Each rear arm of a small quadcopter is a channel, open underneath, that holds four thin leads and guides cooling air to the motor. This part closes it. From the hinge axis, the channel is free from x 13.8 mm to the motor pod, whose wall begins near x 111. It is 9 mm wide at the mouth and 13 mm deep, and ribs near the hinge end stay 1.15 mm above the mouth. Two posts hang from its roof on the centreline at x 29 and 88.7, with their ends 6.5 mm above the mouth; each takes a 1.4 × 5 mm screw. The thickest leads are 1.1 mm and run along one side. The cover should lie flush with the arm and carries only the touch of a hand. Two per aircraft make 200,000 a year.

With almost no load, a flat ABS strip 1 mm thick is enough, and it still passes under the ribs. It is 8.8 mm wide, so it drops into the 9 mm mouth with 0.1 mm on each side, and runs from x 14 to 109.7.

The posts end 6.5 mm inside the channel, out of reach of a 5 mm screw from the surface. So the strip has two cups, 5.1 mm across and 6.5 mm high, that stand against the posts. The screw heads sit 5.5 mm deep in them, and the screws grip 4 mm. The cups also set the strip's height, so the channel needs no ledge.

Beside each cup nearly 2 mm of the channel stays free, enough for the 1.1 mm leads.

The strip is injection moulded and gated at its outer end, which faces the pod, where the mark does not show.

The model, in build123d:

```python
"""Rear arm cover."""

import math
from typing import NamedTuple
from build123d import *

WALL = 1.0
THIN = 1.0  # wall of small mouldings and ribs
DRAFT = 1.0
FINE_DRAFT = 0.6  # ribs, bosses and bores


class Screw(NamedTuple):
    d: float
    head: float
    head_h: float
    pilot: float
    clear: float
    recess: float
    boss: float


SMALL = Screw(1.4, 2.7, 1.16, 1.1, 1.6, 3.1, 3.2)
BEAM_W = 11


class Arm(NamedTuple):
    """A left arm. Its own x runs from the hinge along the beam, its z from the beam's underside."""
    pivot: tuple
    base: float  # height of its underside
    heading: float
    offset: float  # of the beam, sideways from the hinge
    rotor: tuple
    lobe: float  # heading of the motor lobe
    fold: float
    barrel: tuple  # lower and upper end of the hinge barrel
    hood: tuple  # own headings at which the wires meet the barrel and leave it
    hub: float  # height of the hub plate above the underside

    @property
    def pod(self):
        """The pod's place on the arm."""
        shaft = (Vector(self.rotor) - Vector(self.pivot)).rotate(Axis.Z, -self.heading)
        return Location(shaft, self.lobe - self.heading)

    @property
    def ceiling(self):
        return self.barrel[1] - BARREL_LID

    @property
    def track(self):
        """Top of the fixed track that the detent's teeth run on."""
        return self.barrel[1] - TRACK_DOWN

    @property
    def ring(self):
        """Underside of the detent ring."""
        return self.track + RING_LIFT


REAR = Arm(pivot=(31, -12), base=37.5, heading=52, offset=-4, rotor=(111, 80), lobe=49, fold=42.3, barrel=(0.9, 9.9), hood=(45, 62), hub=25)
BARREL_LID = 1.7
TRACK_DOWN = 8.4
TOOTH_FLANK = 35
TOOTH_R = (3.2, 4.4)
NOTCH_PAST = 6
RING_LIFT = round(math.radians(NOTCH_PAST) * TOOTH_R[1] * math.tan(math.radians(TOOTH_FLANK)), 2)
ARM_COVER_FROM, ARM_COVER_SHORT, ARM_SCREW_IN, ARM_CUP_H = 14, 12, 15, 6.5
BUSH = (2, 4, 3, 5, 0.5)  # bore, outside, length, flange, flange thickness
TUBE_TOP = 12.2
SHAFT_D, SHAFT_HEAD, SHAFT_TOP, END_FLOAT = 1.96, (3.4, 0.9), 18.2, 0.1
SHAFT_TIP_D, SHAFT_STEP, KNURL_L = 1.7, 0.36, 4.4
KNURL_H = 0.04


def lean(height, draft):
    return abs(height) * math.tan(math.radians(draft))


def rect(x0, x1, y0, y1):
    return [(x0, y0), (x1, y0), (x1, y1), (x0, y1)]


def outline(points, z, inset=0.0):
    """A closed polygon at height z, with every side moved inward by inset."""
    corners = [Vector(x, y, z) for x, y in points]
    turn = math.copysign(1, sum(a.cross(b).Z for a, b in zip(corners, corners[1:] + corners[:1])))
    normals = [Vector(0, 0, turn).cross(b - a).normalized() for a, b in zip(corners, corners[1:] + corners[:1])]
    return Wire.make_polygon([p + (m + n) * (inset / (1 + m.dot(n))) for p, m, n in zip(corners, normals[-1:] + normals, normals)])


def block(points, root, tip, draft=FINE_DRAFT, inset=0.0):
    """A prism that has its size at height root, and narrows toward height tip."""
    return Solid.make_loft([outline(points, root, inset), outline(points, tip, inset + lean(tip - root, draft))], ruled=True)


def turned(profile, at=(0, 0)):
    """A solid of revolution about the upright through at, from (radius, height) points."""
    return Solid.revolve(Face(Wire.make_polygon([(r, 0, z) for r, z in profile])), 360, Axis.Z).translate((*at, 0))


def peg(at, d, root, tip, draft=FINE_DRAFT):
    """A round boss or core pin that has its size at height root, and narrows toward height tip."""
    return turned([(0, root), (d / 2, root), (d / 2 - lean(tip - root, draft), tip), (0, tip)], at)


def knurl(d, ridges, z):
    """The section of a straight knurl's ridges, at height z on a shaft of diameter d."""
    with BuildSketch(Plane.XY.offset(z)) as section:
        with PolarLocations(d / 2, ridges):
            RegularPolygon(KNURL_H, 4)
    return section.sketch


def counterbore(at, screw, mouth, seat, end):
    return turned([(0, mouth), (screw.recess / 2 + lean(seat - mouth, FINE_DRAFT), mouth), (screw.recess / 2, seat), (screw.clear / 2, seat), (screw.clear / 2, end), (0, end)], at)


def arm_screws(arm):
    return [(ARM_COVER_FROM + ARM_SCREW_IN, arm.offset), (arm.pod.position.X - ARM_COVER_SHORT - ARM_SCREW_IN - 6, arm.offset)]


def arm_cover_recesses(arm):
    return [counterbore((x, 0), SMALL, 0, ARM_CUP_H - THIN, ARM_CUP_H) for x, _ in arm_screws(arm)]


SHAFT_Z = -BUSH[4] - END_FLOAT
SHAFT_L, JOURNAL_L = SHAFT_TOP - SHAFT_Z, TUBE_TOP + BUSH[4] - SHAFT_Z
KNURL_FROM = SHAFT_L - 0.5 - KNURL_L


def shaft_profile(journal):
    """Head, journal, the step down and the tip, as (radius, height) points."""
    head, high, tip = SHAFT_HEAD[0] / 2, SHAFT_HEAD[1], SHAFT_TIP_D / 2
    return [(0, -high), (head - 0.25, -high), (head, 0.25 - high), (head, 0), (journal / 2, 0), (journal / 2, JOURNAL_L), (tip, JOURNAL_L + SHAFT_STEP),
            (tip, SHAFT_L - 0.3), (tip - 0.2, SHAFT_L), (0, SHAFT_L)]


def make_rotor_shaft():
    """The rotor's shaft, a separate part. The cover takes no size from it."""
    with BuildPart() as shaft:
        with BuildSketch(Plane.XZ):
            Polygon(*shaft_profile(SHAFT_D), align=None)
        revolve(axis=Axis.Z)
        extrude(knurl(SHAFT_TIP_D, 12, KNURL_FROM), amount=KNURL_L)
    return shaft.part


shaft = make_rotor_shaft()
arm = REAR

half = BEAM_W / 2 - WALL - 0.1
with BuildPart() as cover:
    add(block(rect(ARM_COVER_FROM, arm.pod.position.X - ARM_COVER_SHORT, -half, half), 0, THIN, DRAFT))
    add([peg((x, 0), SMALL.recess + 2 * THIN, 0, ARM_CUP_H) for x, _ in arm_screws(arm)])
    add(arm_cover_recesses(arm), mode=Mode.SUBTRACT)

result = cover.part
```
